In a humanoid robot's neck this part carries the servo that turns the head and, above it, the housing of the neck's bearings. Measured from the neck's axis, with y backward, it rests on four pillars with M3 threads at (±25, ±26); the servo hangs below by M3 threads at (±11, −22) and (±11, −32), and its turning horn, 20.5 mm across, reaches 4 mm above the servo's case and must end level with the foot of the housing, which is 56 mm across with four 3.4 mm holes on a 48 mm circle, on the x and y lines. The servo gives 3 N·m, the head weighs 0.7 kg with its centre about 210 mm higher, and 100 are made a year.

Loads are small. If the robot bends right over, the head tips the plate with 0.7 × 9.81 × 0.21 = 1.4 N·m. The horn decides the thickness instead: 4 mm brings the housing's foot level with the horn's top. It also gives the housing's M3 screws about seven turns of thread in the plate, so no nuts are needed above the servo.

Two of the servo's screws lie under the housing's foot, so all four are countersunk from above. The horn turns in a 25 mm hole, with 2.25 mm free all round.

The outline is a rectangle of 64 × 72 mm with 6 mm corners. It is shifted 3 mm forward, toward the servo's screws, and covers the four pillars.

I have it cut by laser from 7075 plate. Threads, small holes and countersinks follow in a jig.

CAD program (CadQuery, mm):

```python
"""Neck plate. The origin is on the neck's axis."""

import cadquery as cq

NECK_Y = 12
CLEAR = {2: 2.2, 2.5: 2.9, 3: 3.4, 4: 4.5, 5: 5.5, 6: 6.6, 8: 9}
SINK = 2.24                                # ISO 10642 head over thread diameter
NECK_POSTS = [(x, NECK_Y + y) for x in (-25, 25) for y in (-26, 26)]
NECK_DECK = 4
NECK_BOLTS = (3, 4, 48, 0)                 # size, count, circle, start
SERVO_SCREWS = [(x, y) for x in (-11, 11) for y in (-22, -32)]

size, count, circle, start = NECK_BOLTS

plate = (
    cq.Workplane("XY")
    .box(64, 72, NECK_DECK, centered=(True, True, False))
    .translate((0, -3, 0))
    .edges("|Z")
    .fillet(6)
    .faces(">Z")
    .workplane(origin=(0, 0, 0))
    .hole(2 * 12.5)
    .faces(">Z")
    .workplane(origin=(0, -NECK_Y, 0))
    .pushPoints(NECK_POSTS)
    .hole(CLEAR[3])
    .faces(">Z")
    .workplane(origin=(0, 0, 0))
    .polarArray(circle / 2, start, 360, count)
    .hole(size)
    .faces(">Z")
    .workplane(origin=(0, 0, 0))
    .pushPoints(SERVO_SCREWS)
    .cskHole(CLEAR[3], SINK * 3, 90)
)

result = plate
```
